- Job: guard the fan of an electric motor, let air in at the end and lead it back along the motor's shell.
- Datum: the shell's rear end face; "out" is away from the motor. The shell is 165.1 mm across.
- Fan: 132 mm across, 11 to 35 mm out, at 1,750 rpm. The shaft's smooth, round nose, 12 mm across, ends 39 mm out.
- Supports: two posts, 12 mm across at the tip, with M5 threads on a 154 mm circle, opposite each other. Their seats lie 43 mm out.
- Sixteen fins, each 6 mm wide, stand round the motor's end, 1 to 6.5 mm out. They measure 184 mm across their tips and may centre the cover.
- No rigid 12 mm finger may reach the blades. Hands touch the edges.
- Room: 105 mm from the motor's axis on the side of the machine's bracket.
- Indoors, up to 40 °C. It bears only its own weight and vibration.
- Quantity: 2,000 a year.

This is a shallow cup, 188 mm across and 50 mm deep, so it is drawn from one round of DC01 sheet, then trimmed, pierced and painted.

Air enters by four rings of arc slots. At 6 mm wide they stop a 12 mm finger, and together they open about 4,400 mm². The outlet is the 10 mm ring round the shell, also too narrow for the finger; less the fins, it has about 4,500 mm², so neither end throttles the other. Behind the 18 mm eye in the middle a finger meets only the shaft's smooth nose.

The wall is 181 mm across at the closed end and steps out to 188 mm. The wider band is 185 mm inside and slips over the fins with 0.5 mm all round, so two screws are enough. They sit in dimples 2.5 mm deep, which rest on the posts.

Tumbling takes the burrs off the slots. Our tumbler accepts sheet parts up to 150 thicknesses wide, here 188 / 150 = 1.25 mm at least; the sheet is 1.5 mm.

CAD program (CadQuery, mm):

```python
"""Fan cover."""

from math import asin, atan, cos, degrees, hypot, radians, sin, tan
import cadquery as cq

POST_BC = 154
COVER_L = 50
COVER_R = 90.5
COVER_BAND_R = 94
COVER_STEP = 28
COVER_T = 1.5
DIMPLE = 2.5
GRILLE_R, GRILLE_W, GRILLE_SPOKE, GRILLE_EYE = (18, 28, 38, 48), 6, 5, 18


def outline(points):
    """A sketch through the points in which each corner (u, v, r) has a radius of r."""
    corners = [p[:2] for p in points]
    sketch = cq.Sketch().polygon([*corners, corners[0]])
    for p in points:
        if len(p) > 2:
            sketch = sketch.reset().vertices(cq.selectors.NearestToPointSelector((p[0], p[1], 0))).fillet(p[2])
    return sketch.reset()


def polar(r, angle):
    return (r * cos(radians(angle)), r * sin(radians(angle)))


def ring_of(circle, count, start=0):
    return [polar(circle / 2, start + 360 * k / count) for k in range(count)]


POSTS = ring_of(POST_BC, 2, 135)


def cover_form(inset, past=0):
    """The solid that the fan cover's outside (inset 0) or inside encloses.

    z points out; z = 0 is the cover's outer end face, 47 mm out from the shell's rear end face.
    """
    r, band, slant = COVER_R - inset, COVER_BAND_R - inset, inset * tan(radians(22.5))
    profile = outline([
        (0, -inset),
        (0, -COVER_L - past),
        (band, -COVER_L - past),
        (band, (r - band) / 2 - COVER_STEP - slant, 3 - inset),
        (r, (band - r) / 2 - COVER_STEP - slant, 2 + inset),
        (r, -inset, 4 - inset),
    ])
    form = cq.Workplane("XZ").placeSketch(profile).revolve(360, (0, 0, 0), (0, 1, 0))
    dimple = cq.Solid.makeCone(6 + slant, 6 + DIMPLE + slant, DIMPLE, pnt=cq.Vector(0, 0, -DIMPLE - inset))
    dimples = cq.Workplane("XY").pushPoints(POSTS).eachpoint(lambda loc: dimple.moved(loc))
    return form.cut(dimples)


def grille_span(r):
    """Half the angle between the end centres of an arc slot."""
    return 45 - degrees(asin((GRILLE_SPOKE + GRILLE_W) / 2 / r))


def arc_slot(r, middle, depth):
    """A cutter for an arc slot with round ends, centred on the angle middle."""
    half = GRILLE_W / 2
    start, end = middle - grille_span(r), middle + grille_span(r)
    tip_r, tip = hypot(r, half), degrees(atan(half / r))
    return (
        cq.Workplane("XY")
        .moveTo(*polar(r - half, start))
        .threePointArc(polar(r - half, middle), polar(r - half, end))
        .threePointArc(polar(tip_r, end + tip), polar(r + half, end))
        .threePointArc(polar(r + half, middle), polar(r + half, start))
        .threePointArc(polar(tip_r, start - tip), polar(r - half, start))
        .close()
        .extrude(-depth)
    )


cut_depth = DIMPLE + 2 * COVER_T

cover = cover_form(0).cut(cover_form(COVER_T, 1))
cover = cover.cut(cq.Workplane("XY").circle(GRILLE_EYE / 2).extrude(-cut_depth))
cover = cover.cut(cq.Workplane("XY").pushPoints(POSTS).circle(3).extrude(-cut_depth))
for r in GRILLE_R:
    for middle in (45, 135, 225, 315):
        cover = cover.cut(arc_slot(r, middle, cut_depth))

result = cover
```
